The middle housing of an air-switched magnetic gripper, 800 a year, fills z 24.3 to 85.3 above the gripping face, within 52 x 68 mm. About its axis it takes a cap's 41.44 mm spigot down to z 79, a 40 mm piston working at 8 bar down to z 54, and a 39.94 mm divider that rests at z 47.7 under 1330 N, with a 21.9 x 30.4 mm key below; under z 45.7 a steel channel 31.3 x 34.5 mm and a magnet pack 40.7 mm long, with 8 mm wide ends out to y ±24.65, need room. It also takes M5 tie screws at (18, -22) and (-18, 22), 3 mm dowels pressed in 4 mm deep, at (-18, -22) and (18, 22) for the nose below and at (-18, -19.5) for the cap, a 7 x 3 mm vent disc and two G1/8 fittings in front, and switches in round slots (radius 1.8, mouth 3) at x ±9.59, y -23.41 and T-slots (6.5 x 3.2, mouth 5.2) at x ±9, y 22.

Four undercut slots, the tie-screw holes and a port rib run the full length, so I extrude the section in 6063 and saw it to 61 mm. The extrusion has a centre void smaller than the key, which leaves metal for a 2 mm ledge under the divider.

The bore is 40 mm and leaves 2.8 mm to the T-slots. For the cap it widens to 41.5 mm, where 2.1 mm remains: 0.8 x 20.75 / 2.1 = 8 MPa at 8 bar. The upper 1.5 mm air passage opens into this wider part, above a 30 degree ramp, so the piston's seal passes it untouched during assembly.

Below the ledge I mill a chamber 32.6 x 41.6 mm for the channel and pack, with a tongue 9.7 x 51 mm for the pack's narrow ends. The tongue passes between the T-slots with 0.9 mm of wall. A vent seat in the rib lets this chamber breathe.

The rib's face is too narrow for a fitting's sealing ring: beside each port's 10.3 mm mouth only 0.2 mm stays flat, and a G1/8 ring is about 13 mm across, so it would leak. So I have the fittings sealed in the thread instead, with anaerobic thread sealant, cured before air is put on. Each fitting's first turn stays bare, so that no sealant gets into the 1.5 mm air passages. The program notes the sealant at the ports.

CAD program (build123d, mm):

```python
"""Body."""

from collections import namedtuple
from math import radians, tan
from build123d import *

Thread = namedtuple("Thread", "d pitch drill clear head")
G18 = Thread(9.728, 25.4 / 28, 8.8, None, None)  # G1/8, ISO 228
DRILL_POINT = 0.5 / tan(radians(59))  # length of a 118 degree point for each mm of diameter
MOUTH = 0.3  # lead-in of holes and seats
WIDTH, DEPTH, HEIGHT, CORNER = 46, 54, 99, 2
BODY_Z = 24.3
CAP_Z = 85.3
RIB_H, RIB_FACE_W, RIB_ROOT_W, RIB_ROOT_H, SHELF_ANGLE = 6.5, 11.6, 13.4, 1.25, 15
RIB_Y = -DEPTH / 2 - RIB_H
PROFILE_R, RIB_ROOT_R, BODY_EDGE = 0.5, 1, 0.3
C_X, C_Y, C_R, C_MOUTH, C_ANGLE = 9.59, -23.41, 1.8, 3, 22
T_X, T_Y, T_W, T_H, T_MOUTH = 9, 22, 6.5, 3.2, 5.2
SLOT_R = 0.4
TIE_X = 18
TIE_Y = 22
TIE_WAY_D = 5.8
TIES = [(TIE_X, -TIE_Y), (-TIE_X, TIE_Y)]
DOWELS = [(-TIE_X, -TIE_Y), (TIE_X, TIE_Y)]
CAP_DOWEL = (-TIE_X, -19.5)  # clocks the cap on its spigot
DOWEL_L = 8
DOWEL_DRILL = 2.8
DOWEL_TIGHT = 2.97
REAM_RUNOUT = 1  # the drill goes this much deeper than the reamer
PORT_A_Z, PORT_B_Z, PORT_DEPTH, PORT_DRILLED = 75.3, 56, 7.5, 9.5
PASSAGE_D = 1.5  # throttles the piston to about 0.2 m/s
VENT_X = 1.2
VENT_Z = 45
VENT_T = 3
VENT_SEAT_D, BREATHER_D, BREATHER_DEPTH = 6.92, 3.5, 10.5
POLES = 7
MAGNET_T = 3
PLATE_T = 4.3
BOND_LINE = 0.1
PACK_PITCH = PLATE_T + MAGNET_T + 2 * BOND_LINE
PLATE_YS = [(k - POLES // 2) * PACK_PITCH for k in range(POLES)]
CARRIER_L = 2 * PLATE_YS[-1] - PLATE_T
POCKET_L = CARRIER_L + 0.9
POCKET_R = 2
CEILING_Z = 45.7
TONGUE_W, TONGUE_L = 9.7, 51
CHAMBER_W, CHAMBER_R = 32.6, 4
BORE_D, LEDGE_H, FLOOR_Z, ROOF_Z = 40, 2, 54, 79
LEAD_IN_L, LEAD_IN_ANGLE = 1.5, 30
CAP_SEAT_D, CAP_SEAT_Z = 41.5, 77.3  # passage A opens into this wider bore, where the piston's seal passes it untouched
PASSAGE_A_Z, PASSAGE_B_Z = ROOF_Z - PASSAGE_D / 2, FLOOR_Z + PASSAGE_D / 2
KEYWAY_W = 22
KEYWAY_L = 30.8
KEYWAY_R = 7.5
DOWN = (Align.CENTER, Align.CENTER, Align.MAX)
UP = (Align.CENTER, Align.CENTER, Align.MIN)
ON_BASE = (Align.CENTER, Align.MIN)


def on_face(normal, *points):
    """Places for holes that enter a face with this outward normal."""
    return Locations(*[Plane(origin=p, z_dir=normal) for p in points])


def hole(d, depth, point=False, mouth=0.0):
    """A hole at each current place, with the drill's point and a 45 degree lead-in if asked."""
    Cylinder(d / 2, depth, align=DOWN, mode=Mode.SUBTRACT)
    if point:
        with Locations((0, 0, -depth)):
            Cone(0, d / 2, d * DRILL_POINT, align=DOWN, mode=Mode.SUBTRACT)
    if mouth:
        Cone(d / 2, d / 2 + mouth, mouth, align=DOWN, mode=Mode.SUBTRACT)


def tapped(thread, depth, drilled, point=True, mouth=MOUTH):
    hole(thread.drill, drilled, point)
    hole(thread.d, depth, mouth=mouth)


def reamed(d, depth, drill):
    hole(drill, depth + REAM_RUNOUT, point=True)
    hole(d, depth, mouth=MOUTH)


def funnel(d, z, length):
    """A lead-in for seals, which widens the bore d from z upward."""
    with Locations((0, 0, z)):
        Cone(d / 2, d / 2 + length * tan(radians(LEAD_IN_ANGLE)), length, align=UP, mode=Mode.SUBTRACT)


def block_corners(width, corner):
    """Outline of a block with chamfered corners, anticlockwise from the front right."""
    x, y = width / 2, DEPTH / 2
    right = [(x - corner, -y), (x, corner - y), (x, y - corner), (x - corner, y)]
    return right + [(-px, py) for px, py in reversed(right)]


def body_corners():
    """The block's outline with the port rib, as x, y and corner radius. The rib's shelves run out in the C-slots."""
    shelf_x = RIB_ROOT_W / 2 + RIB_ROOT_H / tan(radians(SHELF_ANGLE))
    rib = [(RIB_FACE_W / 2, RIB_Y, PROFILE_R), (RIB_ROOT_W / 2, -DEPTH / 2 - RIB_ROOT_H, RIB_ROOT_R), (shelf_x, -DEPTH / 2, RIB_ROOT_R)]
    block = [(x, y, PROFILE_R) for x, y in block_corners(WIDTH, CORNER)]
    return rib + block + [(-x, y, r) for x, y, r in reversed(rib)]


def rounded_polygon(corners):
    with BuildSketch() as outline:
        Polygon(*[(x, y) for x, y, _ in corners], align=None)
        for x, y, r in corners:
            if r:
                fillet(outline.vertices().sort_by_distance((x, y, 0))[0], r)
    return outline.sketch


def sensor_slots(radius=0.0):
    """The four slots, open to the outside."""
    with BuildSketch() as slots:
        with Locations((T_X, T_Y)):
            Rectangle(T_W, T_H, align=ON_BASE)
            if radius:
                fillet(slots.vertices(), radius)
            Rectangle(T_MOUTH, 2 * T_H, align=ON_BASE)
        with Locations(Location((C_X, C_Y), C_ANGLE)):
            Circle(C_R)
            Rectangle(C_MOUTH, 2 * C_MOUTH, align=(Align.CENTER, Align.MAX))
        mirror(about=Plane.YZ)
    return slots.sketch


with BuildPart() as body:
    extrude(Pos(Z=BODY_Z) * rounded_polygon(body_corners()), amount=CAP_Z - BODY_Z)
    chamfer(body.edges().filter_by(Plane.XY), BODY_EDGE)
    extrude(sensor_slots(SLOT_R), amount=HEIGHT, mode=Mode.SUBTRACT)
    with Locations(*[(x, y, CAP_Z) for x, y in TIES]):
        hole(TIE_WAY_D, CAP_Z - BODY_Z)
    # The cap's seat and the cylinder bore, each with its lead-in, down to the divider's ledge
    with Locations((0, 0, CAP_Z)):
        hole(CAP_SEAT_D, CAP_Z - CAP_SEAT_Z)
        hole(BORE_D, CAP_Z - CEILING_Z - LEDGE_H)
    ramp = (CAP_SEAT_D - BORE_D) / 2 / tan(radians(LEAD_IN_ANGLE))
    funnel(CAP_SEAT_D, CAP_Z - LEAD_IN_L, LEAD_IN_L)
    funnel(BORE_D, CAP_SEAT_Z - ramp, ramp)
    with BuildSketch(Plane.XY.offset(CEILING_Z)):
        RectangleRounded(KEYWAY_W, KEYWAY_L, KEYWAY_R)
    extrude(amount=LEDGE_H, mode=Mode.SUBTRACT)
    # Magnet chamber
    with BuildSketch(Plane.XY.offset(BODY_Z)) as chamber:
        RectangleRounded(CHAMBER_W, POCKET_L, CHAMBER_R)
        RectangleRounded(TONGUE_W, TONGUE_L, POCKET_R)
    extrude(chamber.sketch, amount=CEILING_Z - BODY_Z, mode=Mode.SUBTRACT)
    with BuildSketch(Plane.XY.offset(BODY_Z)):
        RectangleRounded(CHAMBER_W + 2 * MOUTH, POCKET_L + 2 * MOUTH, CHAMBER_R + MOUTH)
    extrude(amount=MOUTH, taper=45, mode=Mode.SUBTRACT)
    # Ports A and B, G1/8, each with a passage to its end of the cylinder. The rib is too narrow for sealing rings:
    # fittings go in with anaerobic thread sealant, their first turn bare, and it cures before air is put on
    front = (0, -1, 0)
    with on_face(front, (0, RIB_Y, PORT_A_Z), (0, RIB_Y, PORT_B_Z)):
        tapped(G18, PORT_DEPTH, PORT_DRILLED, point=False)
    with on_face(front, (0, RIB_Y, PASSAGE_A_Z), (0, RIB_Y, PASSAGE_B_Z)):
        hole(PASSAGE_D, -RIB_Y)
    # The chamber breathes through the vent
    with on_face(front, (VENT_X, RIB_Y, VENT_Z)):
        hole(VENT_SEAT_D, VENT_T)
        hole(BREATHER_D, BREATHER_DEPTH, point=True)
    with on_face((0, 0, -1), *[(x, y, BODY_Z) for x, y in DOWELS]):
        reamed(DOWEL_TIGHT, DOWEL_L / 2, DOWEL_DRILL)
    with Locations((*CAP_DOWEL, CAP_Z)):
        reamed(DOWEL_TIGHT, DOWEL_L / 2, DOWEL_DRILL)

result = body.part
```
